Five plug-in breakers in a DC power shelf need something to stop against, and the copper fingers they plug onto must be held in line and apart. With x from the first breaker's centre, y rearwards from the breakers' back faces and z from the floor's top, the breakers stand at x 0, 20.4, 40.8 and 61.2 (20 wide) and 92.2 (30 wide). Each meets two fingers 3 thick, with undersides at z 16 and 30; they are 14 wide, 24 at the last breaker. The fingers join their bars at y 12. A barbed 2 mm status pin must stand midway between each pair of fingers. Floor and cover are 1 mm steel, 41.6 apart; a partition's face is at x -10.4 and the shelf's side wall at x 110.6. A hand may push a breaker with 100 N. The bus is at 58 V, with air to 70 °C; 3,000 a year.

One moulding across all five breakers does both jobs and insulates. I choose PBT with 30% glass, V0 grade, which stays stiff at 70 °C.

It is a box open to the rear, 8 mm deep, so it ends 4 mm before the bars. The 2 mm front wall takes the breakers' push. Ten slots locate the fingers with 0.15 mm of play above and below and 0.5 mm at each side. Behind the wall, ribs 1.6 mm thick stand between neighbouring breakers and stiffen it. Walls of similar thickness cool evenly, and 1° of draft lets the tool open straight along y with no slides.

Two pegs, 8 × 2, pass through slots in floor and cover, so no screws are needed. 100 N on the first breaker falls outside the pegs, and puts 100 × 84.6 / 74 = 114 N on the nearer one. Over its two ends of 16 mm² that is 3.6 MPa in shear, which this PBT bears easily. Five small bosses, bored 1.98 mm, hold the 2 mm status pins by a press fit.

The box is 41.2 mm high and stands on the floor, so its top is 0.4 mm below the cover. At 41.6 mm it would fill the whole gap, and a moulding slightly over size would hold the cover up. The pegs are 43.6 mm long, and reach through both sheets.

CAD program (FreeCAD, mm):

```python
"""Shroud. Stops the breakers, and holds each busbar finger in line and apart from the next.

Here x runs from the shelf's middle and z from the floor's underside: the first breaker's centre is at x 110.4, the floor's top at z 1.
"""

import math

import FreeCAD as App
import Part
from FreeCAD import Vector

REAR = Vector(0, 1, 0)

T = 1  # sheet of floor and cover
HEIGHT = 43.6
ROOF = HEIGHT - T
TOP = ROOF - 0.4  # of the box, which must not hold the cover up
PEG = 8
CROSS_T = 2
LOAD_X, BATTERY_X = [110.4 + 20.4 * i for i in range(4)], 202.6
POLES = [(x, 14) for x in LOAD_X] + [(BATTERY_X, 24)]  # middle, width of its fingers
DIVIDER_X = 184.6
SHROUD_X, SHROUD_DEPTH, SHROUD_PEGS = (100.6, 218.8), 8, [121, 195]
BAR_T = 3
LOW_BAR = 17
HIGH_BAR = 31
JAW_Z = [LOW_BAR + BAR_T / 2, HIGH_BAR + BAR_T / 2]
SENSE_Z = sum(JAW_Z) / 2
SENSE_D = 2


def patch(x0, x1, z0, z1, r, y=0):
    def at(x, z):
        return Vector(x, y, z)

    m = r * (1 - math.sqrt(0.5))  # from the sides to the middle of a corner's arc
    outline = [
        Part.LineSegment(at(x0 + r, z0), at(x1 - r, z0)),
        Part.Arc(at(x1 - r, z0), at(x1 - m, z0 + m), at(x1, z0 + r)),
        Part.LineSegment(at(x1, z0 + r), at(x1, z1 - r)),
        Part.Arc(at(x1, z1 - r), at(x1 - m, z1 - m), at(x1 - r, z1)),
        Part.LineSegment(at(x1 - r, z1), at(x0 + r, z1)),
        Part.Arc(at(x0 + r, z1), at(x0 + m, z1 - m), at(x0, z1 - r)),
        Part.LineSegment(at(x0, z1 - r), at(x0, z0 + r)),
        Part.Arc(at(x0, z0 + r), at(x0 + m, z0 + m), at(x0 + r, z0)),
    ]
    return Part.Wire([curve.toShape() for curve in outline])


def plate(x0, x1, z0, z1, r):
    return Part.Face(patch(x0, x1, z0, z1, r)).extrude(REAR * CROSS_T)


def drafted(x0, x1, z0, z1, r, depth, taper):
    """Block from the wall's rear face, narrowing by taper degrees a side."""
    d = depth * math.tan(math.radians(taper))
    front = patch(x0, x1, z0, z1, r, CROSS_T)
    back = patch(x0 + d, x1 - d, z0 + d, z1 - d, r - d, CROSS_T + depth)
    return Part.makeLoft([front, back], True, True)


pegs = []
for x in SHROUD_PEGS:
    peg = Part.makeBox(PEG, CROSS_T, HEIGHT, Vector(x - PEG / 2, 0, 0))
    pegs.append(peg.makeChamfer(0.6, [e for e in peg.Edges if e.BoundBox.YLength > CROSS_T / 2]))
windows = [
    plate(x - w / 2 - 0.5, x + w / 2 + 0.5, z - 0.15, z + BAR_T + 0.15, 0.5)
    for z in (LOW_BAR, HIGH_BAR)
    for x, w in POLES
]
wall = plate(*SHROUD_X, T, TOP, 1.5).multiFuse(pegs).cut(windows)

skirt = drafted(*SHROUD_X, T, TOP, 1.5, SHROUD_DEPTH - CROSS_T, 1)

ribs = [SHROUD_X[0] + 0.9] + [(a + b) / 2 for a, b in zip(LOAD_X, LOAD_X[1:])] + [DIVIDER_X, SHROUD_X[1] - 0.9]
pockets = []
for left, right in zip(ribs, ribs[1:]):
    pocket = drafted(left + 0.8, right - 0.8, T + 1.7, TOP - 1.7, 1, SHROUD_DEPTH, -1)
    bottom = min(pocket.Faces, key=lambda f: f.CenterOfMass.y)
    pockets.append(pocket.makeFillet(0.6, bottom.Edges))
shroud = wall.fuse(skirt).cut(pockets)

# seats of the status pins
seats = [Part.makeCone(2.2, 2.1, 3, Vector(x, CROSS_T, SENSE_Z), REAR) for x, _ in POLES]
pin_holes = [
    Part.makeCylinder(SENSE_D / 2 - 0.01, SHROUD_DEPTH, Vector(x, 0, SENSE_Z), REAR)
    for x, _ in POLES
]

result = shroud.multiFuse(seats).cut(pin_holes).removeSplitter()
Part.show(result)
```
